- Pushes from the handle of a small circuit breaker to its latch, and turns freely in both.
- Datum: bottom of the handle's blind hole; heights above it, in mm.
- Handle hole: diameter 1.55, from 0 to 3.6 high.
- Latch hole: diameter 1.55, parallel to the first, 17.6 away. The latch is 1.21 thick and lies from 2.7 to 3.9 high.
- Under the latch a floor at 1.25 must not be touched. Beside it, other pieces stand up to 4.7 high.
- The cover's rib at 6.7 high keeps the link from lifting out.
- Load: up to 20 N of thrust, 20,000 operations, dry, -25 to 55 °C.
- 200,000 a year.

Two parallel holes that open to the same side can be joined by one bent wire, dropped in from above. It needs no rivets or clips, since the cover's rib closes the way out.

The wire is 1.4 mm stainless steel, which needs no plating that could wear off in the holes. The thrust at the latch acts 2.5 mm below the bridge: 20 × 2.5 = 50 N mm, or about 190 MPa in bending. A 1 mm wire would see over 500 MPa.

The bridge's middle line lies 5.8 mm high. Its underside then clears the 4.7 mm neighbours by 0.4 mm, and its top stays 0.2 mm under the rib. One leg is 5.8 mm long, to the bottom of the handle's hole. The other is 4.2 mm and ends 0.35 mm above the floor. Bends of 1.8 mm radius leave both legs straight up to 4.0 mm, just past the latch's upper face.

CAD program (FreeCAD, mm):

```python
"""Link."""

import math

import FreeCAD as App
import Part
from FreeCAD import Vector

SPINDLE = Vector(-60.5, -11.5, 0)
PIVOT = Vector(-43, 6, 0)
PLATE_OPEN = 24
LATCHED = 11
PROP_R = 7.8
EYE_R = 4.2
LINK_WIRE, LINK_LEGS, LINK_BEND, CRANK_R, CRANK_ANGLE = 1.4, (5.8, 4.2), 1.8, 6, 131  # the crank's angle is that at OFF, where the link's length is taken


def turned(point, angle):
    return App.Rotation(Vector(0, 0, 1), angle).multVec(point)


def polar(radius, angle):
    return turned(Vector(radius, 0, 0), angle)


CRANK = polar(CRANK_R, CRANK_ANGLE)
LATCH_PIN = Vector(-PROP_R, PROP_R, 0)
LINK = PIVOT + turned(LATCH_PIN + turned(Vector(0, -EYE_R, 0), -LATCHED), PLATE_OPEN) - SPINDLE - CRANK


def bent_wire(path, diameter):
    start = path.Edges[0]
    point = start.valueAt(start.FirstParameter)
    direction = start.tangentAt(start.FirstParameter)
    profile = Part.Wire(Part.makeCircle(diameter / 2, point, direction))
    return path.makePipeShell([profile], True, True)


long, short = LINK_LEGS
length = LINK.Length
bend = LINK_BEND
mid = bend * (1 - math.sqrt(0.5))  # from the corner's sides to the middle of the bend

path = Part.Wire([
    Part.LineSegment(Vector(0, 0, 0), Vector(0, 0, long - bend)).toShape(),
    Part.Arc(Vector(0, 0, long - bend), Vector(mid, 0, long - mid), Vector(bend, 0, long)).toShape(),
    Part.LineSegment(Vector(bend, 0, long), Vector(length - bend, 0, long)).toShape(),
    Part.Arc(
        Vector(length - bend, 0, long), Vector(length - mid, 0, long - mid), Vector(length, 0, long - bend)
    ).toShape(),
    Part.LineSegment(Vector(length, 0, long - bend), Vector(length, 0, long - short)).toShape(),
])

result = bent_wire(path, LINK_WIRE)
Part.show(result)
```
